- Screw that presses an airlock door on to its seal and draws it back 6 mm. Heights are from the thrust pad on the door, with the door shut.
- 0: bronze pad, 28 mm across. The retainer round it has a pocket of 28.15 mm, 6.15 high, then a bore of 20.15 up to height 10.
- 38.5 to 78.5: fixed bronze nut, Tr16 x 4. On one door a plain 22 mm hole leads up to it from 18.5.
- 84: underside of the handle's hub, with a bore of 11 mm, 26 deep, and a 4 mm cross pin 12 mm up.
- The travel must end on a firm stop, and the screw must not run back by itself.
- Thrust: up to 11.3 kN. Torque: up to 150 N at 125 mm, 19 N m.
- Argon, nitrogen or lab air, 10 to 40 °C.
- Yearly need: 300.

Everything here lies on one axis, so I turn it from bar in one piece. 420 is harder than 304, which suits a screw that rubs in bronze at every opening.

The head is 28 x 6 mm, to fill the pad and turn in the retainer's pocket. Above it a 20 mm shank runs to a shoulder at 32.5 mm. That is 6 mm below the nut, so after one and a half turns of 4 mm pitch the shoulder meets the nut and stops the door's return. The shank also passes the 22 mm hole with 1 mm to spare all round.

The thread's lead angle is about 5 degrees, less than the friction angle of 8.5 at a friction of 0.15, so the clamp holds.

The weakest section under thrust is the 11 mm groove between shoulder and thread: 11,300 / 95 mm² = 119 MPa.

The top is a tenon of 10.96 mm, 24 long, a close fit in the hub. Its 4 mm cross hole takes the pin that carries the torque.

The part in CadQuery (millimetres):

```python
"""Spindle."""

from math import ceil
import cadquery as cq

DOOR_T = 16
STUD_L = 56
BAR_PLAY = 0.5
BAR_Z = STUD_L + BAR_PLAY
SPINDLE_M, SPINDLE_PITCH, SPINDLE_ROOT, SPINDLE_TURNS = 16, 4, 11.5, 1.5
PAD_D, PAD_T, HEAD_T, SHANK_D, TENON_D, TENON_L = 28, 2, 6, 20, 11, 24
HUB_Z = 102
HUB_D = 40
CROSS_PIN = 4
CROSS_PIN_Z = 12


def turned(*points):
    return cq.Workplane("XZ").polyline(points).close().revolve(360, (0, 0, 0), (0, 1, 0))


def relief(d, pitch):
    """Diameter and width of the groove that a thread runs out in."""
    return d - min(1.5 * pitch, pitch + 1), ceil(1.5 * pitch)


def screw_end(d, length, pitch, lead):
    """A male thread from a shoulder at z = 0 downward."""
    neck, width = relief(d, pitch)
    return turned((0, 0), (neck / 2, 0), (neck / 2, -width), (d / 2, -width), (d / 2, lead - length), (d / 2 - lead, -length), (0, -length))


SPINDLE_Z = DOOR_T + PAD_T
SHOULDER = BAR_Z - SPINDLE_TURNS * SPINDLE_PITCH - SPINDLE_Z  # stops on the nut when the door is drawn back
SPINDLE_TOP = HUB_Z - SPINDLE_Z

thread = (
    screw_end(SPINDLE_M, SPINDLE_TOP - SHOULDER, SPINDLE_PITCH, (SPINDLE_M - SPINDLE_ROOT) / 2)
    .rotate((0, 0, 0), (1, 0, 0), 180)
    .translate((0, 0, SHOULDER))
)
tenon = cq.Workplane("XY", origin=(0, 0, SPINDLE_TOP)).circle((TENON_D - 0.04) / 2).extrude(TENON_L)
cross_pin = (
    cq.Workplane("XZ", origin=(0, 0, SPINDLE_TOP + CROSS_PIN_Z))
    .circle(CROSS_PIN / 2)
    .extrude(HUB_D / 2, both=True)
)

spindle = (
    cq.Workplane("XY")
    .circle(PAD_D / 2)
    .extrude(HEAD_T)
    .faces(">Z")
    .workplane()
    .circle(SHANK_D / 2)
    .extrude(SHOULDER - HEAD_T)
    .union(thread)
    .union(tenon)
    .faces("<Z or >Z")
    .edges()
    .chamfer(0.5)
    .cut(cross_pin)
)

result = spindle
```
